- A test point on a gas valve: the fitter opens it, pushes on a gauge hose and reads the pressure.
- Hose end to EN 13611: 9 mm across, at least 10 mm long, gas opening of at most 1 mm.
- Valve side (datum: the boss face): M8 × 1 thread, 11.5 mm deep, with an aluminium sealing ring of 8.2 × 12 × 1 mm on the face.
- Between tests an M4 × 6 screw closes the outer end, on a sealing ring of 4.2 × 8 × 1 mm.
- Two stand side by side, 24 mm apart, and each must be turned with a spanner.
- Gas at up to 50 mbar, leak-tested at 150 mbar; air up to 80 °C.
- Two for each valve: 40,000 a year.

I turn this from 12 mm hexagon brass bar. Brass cuts fast, holds fine threads and does not rust in the aluminium ring's joint. The hexagon is 4 mm high and bears on the sealing ring; neighbours at 24 mm leave room for a spanner.

Above it stands the 9 mm nipple, 10 mm long. Below is a 6.5 mm stub with the M8 × 1 thread and a 1.6 mm relief, so that the hexagon pulls down fully on its ring.

The closing screw reaches 5 mm into an M4 thread 7.5 mm deep. The tapping drill goes on to 17 mm, so only the last few millimetres need the slow 1 mm drill. That small hole limits the escape if someone forgets the screw: at 20 mbar about 0.05 L/s.

The wall between drill and thread relief is 1.65 mm, the thinnest place under spanner torque.

The part in OpenSCAD (millimetres):

```openscad
// Pressure tap. z = 0 is the hexagon's underside, 1 mm off the boss face by the sealing ring; z points to the hose end.

$fn = 96;

M4 = [4, 0.7];
TAP_THREAD = [8, 1];
// inlet and outlet test nipples to EN 13611
TAP_D = 9;
TAP_HEX = 12;
TAP_HEX_L = 4;
TAP_L = 14;
TAP_STUB = 6.5;
TAP_BORE = 1;


// A solid of revolution from [radius, z] corners, from hexagon bar if its size is given.
module turned(profile, hexagon = 0) {
    if (hexagon > 0)
        intersection() {
            rotate_extrude() polygon(profile);
            cylinder(d = hexagon / cos(30), h = 200, center = true, $fn = 6);
        }
    else
        rotate_extrude() polygon(profile);
}

// The room that a drill leaves below z = 0; point 180 is flat.
module drilled(d, depth, point = 118) {
    turned([[0, 1], [d / 2, 1], [d / 2, -depth], [0, -depth - d / 2 * tan(90 - point / 2)]]);
}

module tapped(thread, depth, drill, drill_depth, point = 118) {
    drilled(thread[0], depth, 180);
    drilled(drill, drill_depth, point);
}

// Corners of a threaded stub below a shoulder at z = 0: chamfer, thread, relief.
function male_end(thread, length) =
    let (
        r = thread[0] / 2,
        root = round(100 * (r - 0.7 * thread[1])) / 100,
        relief = max(round(16 * thread[1]) / 10, 1.2)
    )
    [[root, -length], [r, r - root - length], [r, -relief], [root, -relief], [root, 0]];

// Corners of a hexagon's blank, chamfered at 30 degrees at both ends.
function hexagon_corners(size, z0, z1) =
    let (
        r = size / 2 - 0.2,
        rise = 0.06 * size,
        r_out = r + rise / tan(30)
    )
    [[r, z0], [r_out, z0 + rise], [r_out, z1 - rise], [r, z1]];


TAP_SCREW_TAP = 7.5;
TAP_DEEP = 17;
PRESSURE_TAP = concat(
    male_end(TAP_THREAD, TAP_STUB),
    hexagon_corners(TAP_HEX, 0, TAP_HEX_L),
    [[TAP_D / 2, TAP_HEX_L], [TAP_D / 2, TAP_L]]
);

difference() {
    turned(concat([[0, -TAP_STUB]], PRESSURE_TAP, [[0, TAP_L]]), TAP_HEX);
    translate([0, 0, TAP_L])
        tapped(M4, TAP_SCREW_TAP, M4[0] - M4[1], TAP_DEEP);
    translate([0, 0, -TAP_STUB - 1])
        cylinder(d = TAP_BORE, h = TAP_STUB + TAP_L + 2);
}
```
